A stepper motor stands upright on top of a cutting head and turns a ball screw below it through a jaw coupling. Design the piece that carries the motor.

Positions are from the screw's axis, x to the right and y to the rear:
- Motor: NEMA 23, 57 mm square, pilot 38.1 mm, holes for M4 on a 47.14 mm square, 1.15 kg, 1.2 N m. Its flange is 5 mm thick.
- Support: the level upper edge of an upright plate, 12.7 mm thick, with its middle at y = 23.65. The edge runs from x = -55 to 55 and has M5 threads at x = ±45.
- An air regulator, 44 mm across with an 8 mm long M8 stud, also needs a place here within reach from above. Its gauge, 34 mm across, screws into its front and reaches 34 mm from its axis.
- A sheet cover lifts off over everything. Its opening runs from x = -57 to 82 and forward to y = -31.
- The head accelerates at up to 30 m/s².

60 are needed a year.

Motor and regulator both want a level surface on top of a narrow edge, so one flat plate carries them. It is 135 x 59 mm in 6061-T6, and passes through the cover's opening with 2 mm to spare on each side.

The thickness is 9.53 mm for the threads' sake. The motor's M4 screws and the regulator's M8 stud go straight into the plate, without nuts underneath. Stiffness then comes free, as 1.15 kg at 30 m/s² is only 35 N.

The outline and the 38.4 mm pilot hole are laser-cut, and the other holes drilled and tapped. The pilot has 0.3 mm of play, which the jaw coupling tolerates. Two 5.5 mm holes at x = ±45 take the M5 screws into the edge. The regulator's thread is at x = 55, y = -6, so its body clears the motor by 4.5 mm. The gauge reaches y = -40, which is 9 mm past the cover's opening, and it would strike the motor as the regulator is turned in. So it is screwed in last.

As drawn, the cover therefore doesn't lift off over everything: the gauge must come out first, with the air shut off and the pressure let out. To meet the brief, the regulator's thread must move back to y = 5, where the gauge ends at y = -29, 2 mm inside the opening. The regulator's body then covers the M5 screw at x = 45, so that screw's head must be sunk 5.5 mm into the plate. This leaves 4 mm under the head, and a screw 12 mm long still has 8 mm of thread in the edge.

CAD program (FreeCAD, mm):

```python
"""Lift motor plate. About the ball screw's axis."""

import FreeCAD as App
import Part
from FreeCAD import Vector

Z = Vector(0, 0, 1)
SIDES = (1, -1)
THIN_PLATE = 9.53
PLATE = 12.7
CLEAR = {3: 3.4, 4: 4.5, 5: 5.5, 6: 6.6, 8: 9}
HG20 = {"block_h": 30}  # HGR20 rail with HGH20CA block
LIFT_MOTOR = {"pilot": 38.1, "holes": 47.14}  # NEMA 23
LIFT_PILOT_D = LIFT_MOTOR["pilot"] + 0.3
BACK_Y = -HG20["block_h"]
FACE_Y = BACK_Y - PLATE
SCREW_X = 25
SCREW_Y = -60
LIFT_PLATE_X, LIFT_PLATE_Y, LIFT_PLATE_SCREW_X, REGULATOR = (-30, 105), -89, (-20, 70), (80, -66)


def square(a):
    return [(s * a / 2, t * a / 2) for s in SIDES for t in SIDES]


def holes(shape, points, way, d, depth):
    """Holes into the face that looks along way."""
    return shape.cut([Part.makeCylinder(d / 2, depth, Vector(*p), -way) for p in points])


PLATE_MID = (BACK_Y + FACE_Y) / 2

(left, right), front, back = (x - SCREW_X for x in LIFT_PLATE_X), LIFT_PLATE_Y - SCREW_Y, BACK_Y - SCREW_Y
part = Part.makeBox(right - left, back - front, THIN_PLATE, Vector(left, front, 0))
corners = [e for e in part.Edges if e.BoundBox.ZLength > THIN_PLATE / 2]
part = part.makeFillet(4, corners)
part = holes(part, [(0, 0, THIN_PLATE)], Z, LIFT_PILOT_D, THIN_PLATE)  # NEMA 23
part = holes(part, [(x, y, THIN_PLATE) for x, y in square(LIFT_MOTOR["holes"])], Z, 4, THIN_PLATE)
part = holes(part, [(x - SCREW_X, PLATE_MID - SCREW_Y, THIN_PLATE) for x in LIFT_PLATE_SCREW_X], Z, CLEAR[5], THIN_PLATE)
part = holes(part, [(REGULATOR[0] - SCREW_X, REGULATOR[1] - SCREW_Y, THIN_PLATE)], Z, 8, THIN_PLATE)

result = part
Part.show(result)
```
